- Purpose: to insulate and protect the edge of a silicon wafer in a sealed power semiconductor, and to keep the stack around it centred.
- The wafer is 91 mm across and 0.5 mm thick. Its lower face is the datum, z = 0.
- Below it lie a loose 84 mm metal disc, 2 mm thick, and then the 84 mm anode pole.
- Above it lie loose metal buffers, 84 mm across and 2.8 mm thick, and then the 84 mm cathode pole from z = 3.3 mm.
- Sleeved gate leads run outwards past the cathode pole's edge, at z = 4.75 mm or higher.
- A ceramic wall with a fired, unground 98 mm bore surrounds everything.
- The wafer blocks peaks of 4.5 kV between its faces, in dry nitrogen, and warms by up to 100 K.
- The 40 kN clamp force runs through the poles, buffers and wafer only.
- Yearly need: 5,000.

Bare, the wafer stands 3.5 mm out from the metal, so the path round its edge is only 3.5 + 0.5 + 3.5 = 7.5 mm for 4.5 kV. The rim wraps that edge and lengthens the path to about 19 mm: 5.9 mm out, 8 mm up and 5.9 mm back, less the rounded corners.

The same ring does the centring. Its 84.2 mm bore fits the poles and the 84 mm buffers with 0.1 mm of play all round. It is 8 mm high, so it reaches past the buffers and overlaps the anode pole by 1.75 mm and the cathode pole by 0.95 mm, rounded edges included. The top stays 0.5 mm below the sleeving on the gate leads. Its 96 mm outside leaves 1 mm to the fired ceramic.

Silicone insulates, stands the heat and is soft enough not to load brittle silicon. It is moulded directly onto the wafer, gripping 3.4 mm of each face. The section is equal above and below, and the mould parts at the wafer's middle. Corner radii of 0.5 mm help the poles and buffers to enter.

The part in build123d (millimetres):

```python
"""Wafer rim."""

from build123d import *

POLE_D = 84
WAFER_D, WAFER_T = 91, 0.5
RIM_D, RIM_H = 96, 8  # reaches over both poles, 1 clear of the fired ceramic
PLAY = 0.1


def ring(inner_r, outer_r, height):
    with BuildPart() as part:
        with BuildSketch():
            Circle(outer_r)
            if inner_r:
                Circle(inner_r, mode=Mode.SUBTRACT)
        extrude(amount=height)
    return part.part


def make_wafer():  # its bevel, gate ring and cathode segments, microns high, are left out
    return ring(0, WAFER_D / 2, WAFER_T)


with BuildPart() as part:
    with Locations((0, 0, (WAFER_T - RIM_H) / 2)):
        add(ring(POLE_D / 2 + PLAY, RIM_D / 2, RIM_H))
    fillet(part.edges().filter_by(GeomType.CIRCLE), 0.5)
    add(make_wafer(), mode=Mode.SUBTRACT)

result = part.part
```
